Seal between the bag chamber of a dust-collecting dock and its hinged lid. We need 60,000 a year.

Datum: the top of the chamber's rim.
- The rim is a rounded rectangle, 156 × 124 mm outside with R36 corners. Its land is 2.8 mm wide.
- The shut lid's flat underside lies 2.4 mm above the rim. It is 127 mm across the short way, centred on the rim.
- The lid has its own stop and may sit up to 1 mm off centre.
- Magnets hold the lid with 12 N in all. The seal may use only a small part of that.
- Up to 17 kPa of vacuum in the chamber, in bursts, which pulls the lid down.
- Household dust; opened about once a month.
- It must stay with the lid when that is opened.

Only 12 N holds the lid, so the seal has to be soft. The rim's land is about 490 mm round and 2.8 wide, or 1,370 mm². Foam that pushes back with 1.5 kPa takes 2 N and leaves the magnets in charge. Vacuum pulls the lid onto its own stop, so the gap stays at 2.4 mm and the seal is pressed no harder. A flat foam ring won't hold 17 kPa, though: foam as soft as 1.5 kPa has open cells and lets air through, and soft closed-cell foam pushes back with some 15 kPa, or 21 N against the magnets' 12. So the ring is a moulding in EPDM rubber of 40 Shore A: a base 1 mm thick and, from its inner edge, a lip 0.5 mm thick and 4.3 mm long that slopes outward to 3.5 mm below the lid. The outside air presses the lip onto the rim, and bending it by 1.1 mm takes about 1 N.

The free ring is 3.5 mm high. Shut to 2.4, its lip is bent by 1.1 mm, which leaves some give for a warped rim.

The base is 5.5 mm wide, almost twice the land. It reaches 1.0 mm past the rim outside and 1.7 inside. The bent lip ends about 0.4 mm in from the rim's outer edge, where one of 5 mm would end 0.3 mm past it. With the lid 1 mm off centre, the lip still lies across at least 1.4 mm of the land. At 126 mm across, the base also stays on the lid's flat.

A flat ring would be a plain die-cut part; the ring with the lip needs a mould, whose middle plate forms the gap over the lip. The soft ring is peeled out of it. It is stuck to the lid with adhesive, over a primer that suits EPDM.

The model, in CadQuery:

```python
"""Lid gasket, moulded in EPDM rubber of 40 Shore A.

z = 0 is the tip of the free lip, which meets the rim; the ring's centre lies at x = 50, y = 0.
"""

import cadquery as cq

TUB_X = (-28, 128)
TUB_D = 124
TUB_R = 36
CENTRE_X = sum(TUB_X) / 2


def tub_plan(grow=0):
    return (
        cq.Sketch()
        .rect(TUB_X[1] - TUB_X[0] + 2 * grow, TUB_D + 2 * grow)
        .vertices()
        .fillet(TUB_R + grow)
        .reset()
    )


def stack(rows):
    """A solid through the rim's outline, grown by so much at each height."""
    plans = [tub_plan(grow).moved(cq.Location(cq.Vector(0, 0, z))) for z, grow in rows]
    return cq.Workplane("XY", origin=(CENTRE_X, 0, 0)).placeSketch(*plans).loft(ruled=True)


GASKET_T, BASE_T = 3.5, 1
ROOT_Z = GASKET_T - BASE_T  # the base's underside, where the lip begins
# height and growth: the lip's upper face, blunt at tip and root, and the bore, whose slope is the lip's lower face
LIP = [(0, -0.7), (0.4, -0.7), (ROOT_Z - 0.2, -3.36), (ROOT_Z, -3.36)]
BORE = [(0, -1), (ROOT_Z, -4.5), (GASKET_T, -4.5)]

result = (
    cq.Workplane("XY", origin=(CENTRE_X, 0, ROOT_Z))
    .placeSketch(tub_plan(1))
    .extrude(BASE_T)
    .union(stack(LIP))
    .cut(stack(BORE))
)
```
